This is the spine of a wrapper's film carriage. It joins a floor and a lid plate, 588 mm apart, to two roller plates that run on the mast.

Origin: floor plate's top, mast's middle, mast's rear face; y points away from the mast.
- Roller plates, 10 mm thick at x = ±15, end at y = 58. Each has three tabs, 40 mm high, at z = 135, 310 and 485.
- Sideways access at y = 20.3, z = 115 and 522 for 14 mm sleeves, and at y = 12, z = 287 and 319 for pins with 14 mm heads.
- At the bottom of the stroke a wall, up to y = 21, reaches z = 47.
- At the top of the stroke the cheeks pass two ears, 3 mm thick, on the mast's sides at x = ±50 to ±53. They reach y = 6, and down to z = 470.
- A chain arm on the far side needs two M4 threads at y = 20, z = 378 and 392. A switch lead climbs the web.

A 20 kg roll hangs at x = 136, y = 172. Its brake spreads the plates with 300 N, or about 4 kN if forced; two 8 mm axles also tie them. 150 a year.

An off-centre roll bends and twists the spine, so it is a channel: 4 mm S235, 108 mm wide and 54 mm deep, laser cut, folded and powder coated. Its outer face is at y = 62.

Slots 0.3 mm larger than the tabs locate the roller plates for welding. Each cheek has two 16 mm holes that pass the sleeves freely, and a notch 17 mm deep and 58 mm high for the pins. Below z = 78 the cheeks step back to y = 32 and so clear the wall by 11 mm. Above the step they begin at y = 8. From z = 470 up they pass the mast's ears by 2 mm, so they can't be made deeper there. The far cheek carries the arm's threads, and the web has two 4.5 mm holes for cable clips.

The step is the weak section. In use brake and roll press the floor plate down with 500 N, which gives about 34 MPa there. Forced to 4 kN, the channel alone would reach about 270 MPa, above its yield. It then relies on the tie axles, and that is to be tested.

The part in FreeCAD (millimetres):

```python
"""Carriage back. Y = 0 is the web's outer face, 62 behind the mast's rear face; X and Z count from the brief's origin."""

import FreeCAD as App
import Part
from FreeCAD import Vector

SIDES = (1, -1)
NEAR = Vector(1, 0, 0)
BACK = Vector(0, 1, 0)
CLEAR = {3: 3.4, 4: 4.5, 5: 5.5, 6: 6.6, 8: 9, 10: 11, 12: 13}
EDGE_BREAK = 0.3  # on the open cut edges of the sheet pieces that are too long to tumble
AXLE_Z = 62.5
CHAIN_PITCH = 12.7
MAST_D = 110
MAST_Y = 25
MAST_BACK = MAST_Y + MAST_D / 2
CLIP_BORE = (8.5, 5.5)
DRAG_END_W, DRAG_END_HOLES = 7, (8, 22)
BACK_HALF, BACK_T, BACK_Y, CHEEK_Y, CHEEK_STEP = 54, 4, 142, 88, (112, 238)
FLOOR_Z = 160
LID_Z = 748
TROLLEY_X = 10
TROLLEY_T = 10
TROLLEY_TABS = (295, 470, 645)
TAB_L = 40
ROLLER_D = 40
ROLLER_PLAY = 0.3
OUTER_Y = MAST_BACK + ROLLER_D / 2 + ROLLER_PLAY
OUTER_Z = (275, 682)
SLEEVE_HOLE = 16
COMB_Z = AXLE_Z + 31.5 * CHAIN_PITCH
COMB_PINS = (92, 16)
SAFETY_SWITCH = (-40, 214)
LIFT_DRAG_Y = 41
LIFT_DRAG_R = 28
LIFT_DRAG_SECTION = (12, 16)
LIFT_DRAG_MOVING_Z = 560
ARM_HOLES = (18, 12)
ARM_Y = LIFT_DRAG_Y + LIFT_DRAG_R + LIFT_DRAG_SECTION[0] / 2 + DRAG_END_W
SAFETY_CLIP_Z = (400, 530)


def drilled(d, points, along, depth):
    return [Part.makeCylinder(d / 2, depth, Vector(*p), along) for p in points]


def rounded_block(half, y, reach, high, r):
    """A block from -reach to y, with its two upright edges at y rounded."""
    block = Part.makeBox(2 * half, y + reach, high, Vector(-half, -reach, 0))
    upright = [e for e in block.Edges
               if abs(e.CenterOfMass.y - y) < 0.01 and abs(e.CenterOfMass.z - high / 2) < 0.01]
    return block.makeFillet(r, upright)


# M4 threads, at their nominal diameter
BACK_ARM_HOLES = drilled(4, [(-BACK_HALF, ARM_Y + ARM_HOLES[0] - BACK_Y, LIFT_DRAG_MOVING_Z - down - FLOOR_Z) for down in DRAG_END_HOLES], NEAR, BACK_T)
BACK_CLIP_HOLES = drilled(CLEAR[4], [(SAFETY_SWITCH[0] + CLIP_BORE[0], -BACK_T, z - FLOOR_Z) for z in SAFETY_CLIP_Z], BACK, BACK_T)
BACK_HOLES = BACK_ARM_HOLES + BACK_CLIP_HOLES

x, reach, high = BACK_HALF, BACK_Y - CHEEK_Y, LID_Z - FLOOR_Z

# The folded sheet: each bend has an inner radius of BACK_T
back = rounded_block(x, 0, reach, high, 2 * BACK_T).cut(
    rounded_block(x - BACK_T, -BACK_T, reach, high, BACK_T))

# Openings through both cheeks
step_y, step_z = CHEEK_STEP[0] - BACK_Y, CHEEK_STEP[1] - FLOOR_Z
step = Part.Face(Part.makePolygon([
    Vector(-x, -reach, 0),
    Vector(-x, step_y, 0),
    Vector(-x, step_y, step_z),
    Vector(-x, -reach, step_z + 12),
    Vector(-x, -reach, 0),
])).extrude(Vector(2 * x, 0, 0))
sleeves = drilled(SLEEVE_HOLE, [(-x, OUTER_Y - BACK_Y, z - FLOOR_Z) for z in OUTER_Z], NEAR, 2 * x)
comb_w, comb_h = 34, 2 * COMB_PINS[1] + 26  # lets the pins and their 14 mm heads through
comb = Part.makeBox(2 * x, comb_w, comb_h, Vector(-x, -reach - comb_w / 2, COMB_Z - FLOOR_Z - comb_h / 2))
comb = comb.makeFillet(10, [e for e in comb.Edges if abs(e.CenterOfMass.x) < 0.01])
for cutter in [step, comb] + sleeves:
    back = back.cut(cutter)
back = back.removeSplitter()

# The top edges and the cheeks' open edges
top = [e for e in back.Edges if e.BoundBox.ZMin > high - 1]
cheeks = [e for e in back.Edges
          if e.BoundBox.ZMin <= high - 1 and e.BoundBox.XLength < 1 and e.CenterOfMass.y < step_y + 1]
back = back.makeChamfer(EDGE_BREAK, top + cheeks)

# Slots for the trolley's tabs
slot_w, slot_h = TROLLEY_T + 0.3, TAB_L + 0.3
slots = [
    Part.makeBox(slot_w, BACK_T, slot_h,
                 Vector(s * (TROLLEY_X + TROLLEY_T / 2) - slot_w / 2, -BACK_T, z - FLOOR_Z - slot_h / 2))
    for s in SIDES for z in TROLLEY_TABS
]
for cutter in slots + BACK_HOLES:
    back = back.cut(cutter)

result = back
Part.show(result)
```
